This moving valve member opens and shuts the air path of a pressure regulator, and supply pressure of up to 20 bar must hardly shift it. Heights count from the seat, a ring of 12 mm bore and 14.5 mm outside, closed from below by a 1.5 mm rubber washer of 16 mm that the member carries and that is crushed by 0.2 mm: a 6 mm guide bore runs from 19 to 31.5 mm above; a 2 mm relief hole with a 90 degree countersink of 2.6 mm waits at 34.5 mm, to be closed by the member's tip; a guide cup has its rim 6.8 mm and its floor 25.5 mm below, and behind a short lead-in its bore narrows evenly from 12.15 to 11.8 mm. A spring of 6.5 mm outside diameter and 19.2 mm fitted length stands on that floor and pushes up with 29 to 47 N. Travel is 3 mm, 3.5 at most, and 20,000 are made yearly in filtered but damp air.

All the working surfaces are round and share one axis, so I turn the part from free-cutting brass bar, which also stands damp air.

A 5.9 mm stem runs in the upper bore and an 11.7 mm piston in the cup. Their grooves, 4.3 and 9.5 mm at the root, take O-rings of 1 and 1.5 mm cord with about 15% squeeze each. Where the piston's ring runs, the cup is within about 0.05 mm of the seat's 12 mm. At the bore's edge the difference of under 1 mm² is worth only 2 N at 20 bar, but the washer can seal as far out as the seat's 14.5 mm. Supply then presses the shut member up on 51 mm², with about 100 N against the spring's 29 N, so as drawn the balance fails. Before the part is made, the seat must be bevelled outside until its flat face ends at 12.5 mm, which leaves 9 mm² and 18 N at most. For this balance, a 2.5 mm drilling and a 2 mm cross hole lead outlet air under the piston.

The 16 mm head, 2 mm thick, backs the rubber washer. A 45 degree cone at the stem's tip centres itself in the relief hole. The spring sits in a pocket 7 mm wide and 9 mm deep, which leaves 1.25 mm of wall under the piston's groove.

The part in build123d (millimetres):

```python
"""Poppet. Stem, head and balance piston; a drilling leads outlet air under the piston.

z = 0 is the head's upper face, 1.3 mm below the seat when the valve is shut.
"""

from math import radians, tan
from build123d import *

DEEP_DRAFT = 0.55
POINT = tan(radians(31))  # a drill's cone, height over radius
POPPET_D = 16
POPPET_T = 2
STEM_D = 5.9
STEM_L = 36.6
STEM_TIP = 1
PISTON_D, PISTON_L, SPRING_POCKET_D, SPRING_POCKET_L = 11.7, 14, 7, 9
STEM_GROOVE, PISTON_GROOVE = (4.3, 27, 1.5), (9.5, -11, 2)  # root diameter, middle, width
BALANCE_D, BALANCE_AT = 2, 4.5
UP = (0, 0, 1)
BALANCE_HOLE = dict(at=(0, 0, -PISTON_L), along=UP, d=2.5, depth=19.5)
CUT = Mode.SUBTRACT
TO_FRONT = Rot(90, 0, 0)


def lean(length, angle=DEEP_DRAFT):
    return abs(length) * tan(radians(angle))


def turned(*outline, mode=Mode.ADD):
    """Revolves an outline of (r, z) about z."""
    with BuildSketch(Plane.XZ) as section:
        Polygon(*outline, align=None)
    add(Solid.revolve(section.sketch.face(), 360, Axis.Z), mode=mode)


def peg(d, start, end, taper=0, mode=Mode.ADD):
    """A round boss or hole along z, d across at its start and narrowing toward its end."""
    turned((0, start), (d / 2, start), (d / 2 - lean(end - start, taper), end), (0, end), mode=mode)


def ring_groove(root, middle, width):
    turned((root / 2, middle - width / 2), (root, middle - width / 2), (root, middle + width / 2), (root / 2, middle + width / 2), mode=CUT)


def drillings(holes):
    with BuildPart() as bores:
        for hole in holes:
            r, depth = hole.get("ream", hole["d"]) / 2, hole["depth"]
            with Locations(Plane(hole["at"], z_dir=hole["along"])):
                turned((0, 0), (r, 0), (r, depth), (0, depth + r * POINT))
                if "countersink" in hole:
                    turned((0, 0), (hole["countersink"] / 2, 0), (0, hole["countersink"] / 2))
                if "tap" in hole:
                    peg(hole["tap"], 0, hole["tap_depth"])
    return bores.part


with BuildPart() as poppet:
    peg(STEM_D, 0, STEM_L)
    chamfer(poppet.edges().sort_by(Axis.Z)[-1], (STEM_D - STEM_TIP) / 2)  # centres in the relief hole
    peg(POPPET_D, 0, -POPPET_T)
    peg(PISTON_D, -POPPET_T, -PISTON_L)
    chamfer(poppet.edges().sort_by(Axis.Z)[0], 0.5)
    ring_groove(*STEM_GROOVE)
    ring_groove(*PISTON_GROOVE)
    peg(SPRING_POCKET_D, -PISTON_L, SPRING_POCKET_L - PISTON_L, mode=CUT)
    add(drillings([BALANCE_HOLE]), mode=CUT)
    with Locations(Pos(0, 0, BALANCE_AT) * TO_FRONT):
        peg(BALANCE_D, -STEM_D, STEM_D, mode=CUT)

result = poppet.part
```
